- Front journal of the axle on which a robot finger rocks sideways; it also keeps the finger in its support.
- Datum: the front face of the wheel segment on the axle, z forward.
- Axle: aluminium, 7.98 mm across, with two flats; it ends at z = 2.3 and has an M3 thread in its end. One countersunk screw must press this part against the wheel segment.
- Bush: bronze, 10 mm bore, from z = 0.9 to 3.4, flush with the support's front face.
- A housing wall begins 1.5 mm in front of that face, where it comes nearest to a cap.
- Radial load 615 N while gripping, 118 N along the axle; slow rocking through 20° at most, in grease.
- One of the four fingers doesn't rock; its cap sits in a plain 10 mm bore.
- 8,000 a year.

Between the 8 mm axle and the 10 mm bush there is only 1 mm for a wall, and bare aluminium would wear in the bush. A thin cup of 16MnCr5, turned, case-hardened and ground, gives a hard journal of 9.98 mm. The load on it is 615 N / (10 × 2.5 mm²) = 25 MPa.

The cup's rim has to clamp on the wheel segment, so its bore is deep enough to leave 0.15 mm between the floor and the axle's end; otherwise the screw would pull against the axle and leave the segment loose. The floor is 2 mm thick, enough for the M3 countersink of 1.8 mm.

A flange 11.8 mm across and 1 mm thick holds the finger in its support, with 0.05 mm of play at the front face. The cap is 4.45 mm long in all and stands 1.05 mm proud of the support, which leaves about 0.45 mm to the housing at the nearest.

CAD program (build123d, mm):

```python
"""Stub cap. A finger's front journal; z = 0 is the flange's outer face, round the screw's head, and z runs back to the wheel segment, against the brief's z"""

from math import dist, radians, sin, tan
from build123d import *

SLIP = 0.02
LEAD_IN = 0.3
CLEAR = {1.6: 1.8, 2: 2.4, 2.5: 2.9, 3: 3.4}
SINK, SINK_ROOM = {2: 4.5, 3: 7}, 0.6  # ISO 10642 heads, and how much wider their counterbores are
WHEEL_W = 4.2
STUB_D = 8
BAR_T = 11.5
SPREAD_Y = -6
JOURNAL = 10
JOURNAL_FLANGE = 11.8
CAP_FLANGE = 1
CAP_FLOOR = 2
FLOAT = 0.05
SECTOR_FACES = (SPREAD_Y + WHEEL_W / 2, SPREAD_Y - WHEEL_W / 2)
CAP_FACE = -BAR_T - FLOAT - CAP_FLANGE


def level(z):
    return Plane.XY.offset(z)


def joined(runs, plane):
    """A face bounded by points and arcs (start, middle, end), with straight lines between them."""
    edges = []
    for run, after in zip(runs, runs[1:] + runs[:1]):
        if len(run) == 3 and dist(run[0], run[2]) > 1e-6:
            edges.append(Edge.make_three_point_arc(*run))
        if dist(run[-1], after[0]) > 1e-6:
            edges.append(Edge.make_line(run[-1], after[0]))
    face = Face(Wire(edges))
    return plane * (face if face.normal_at().Z > 0 else -face)


def outline(corners, plane=Plane.XY):
    """A polygon; a corner (u, v, r) is rounded."""
    runs = []
    for before, corner, after in zip(corners[-1:] + corners[:-1], corners, corners[1:] + corners[:1]):
        at = Vector(corner[:2])
        if len(corner) == 2:
            runs.append([corner])
            continue
        a, b = ((Vector(p[:2]) - at).normalized() for p in (before, after))
        half, r = radians(a.get_angle(b)) / 2, corner[2]
        runs.append([tuple(at + v)[:2] for v in (a * (r / tan(half)), (a + b).normalized() * (r / sin(half) - r), b * (r / tan(half)))])
    return joined(runs, plane)


def spun(corners, plane=Plane.XY, centres=((0, 0),)):
    """Solids of revolution about the plane's normal, through corners (diameter, height)."""
    solid = Solid.revolve(outline([(d / 2, *rest) for d, *rest in corners], Plane.XZ), 360, Axis.Z)
    return [plane.location * Pos(*at) * solid for at in centres]


def stepped(steps, plane, centres=((0, 0),)):
    """Holes that go into the plane in steps of (diameter, depth)."""
    tops = [0] + [depth for _, depth in steps]
    return spun([(0, 0), *[p for (d, depth), top in zip(steps, tops) for p in ((d, -top), (d, -depth))], (0, -tops[-1])], plane, centres)


def sunk(d, plane, centres, depth, above=0):
    """Clearance holes for countersunk screws whose heads lie in the plane; above: the depth of a counterbore over them."""
    return spun([(0, above), *[(SINK[d] + SINK_ROOM, above), (SINK[d] + SINK_ROOM, 0)] * bool(above), (SINK[d], 0), (CLEAR[d], (CLEAR[d] - SINK[d]) / 2), (CLEAR[d], -depth), (0, -depth)], plane, centres)


CUT = Mode.SUBTRACT

d, length = JOURNAL - SLIP, SECTOR_FACES[1] - CAP_FACE
with BuildPart() as cap:
    add(spun([(0, 0), (JOURNAL_FLANGE, 0), (JOURNAL_FLANGE, CAP_FLANGE), (d, CAP_FLANGE), (d, length - LEAD_IN), (d - LEAD_IN, length), (0, length)]))
    add(stepped([(STUB_D, length - CAP_FLOOR)], level(length)), mode=CUT)
    add(sunk(3, level(0).reverse(), [(0, 0)], CAP_FLOOR), mode=CUT)

result = cap.part
```
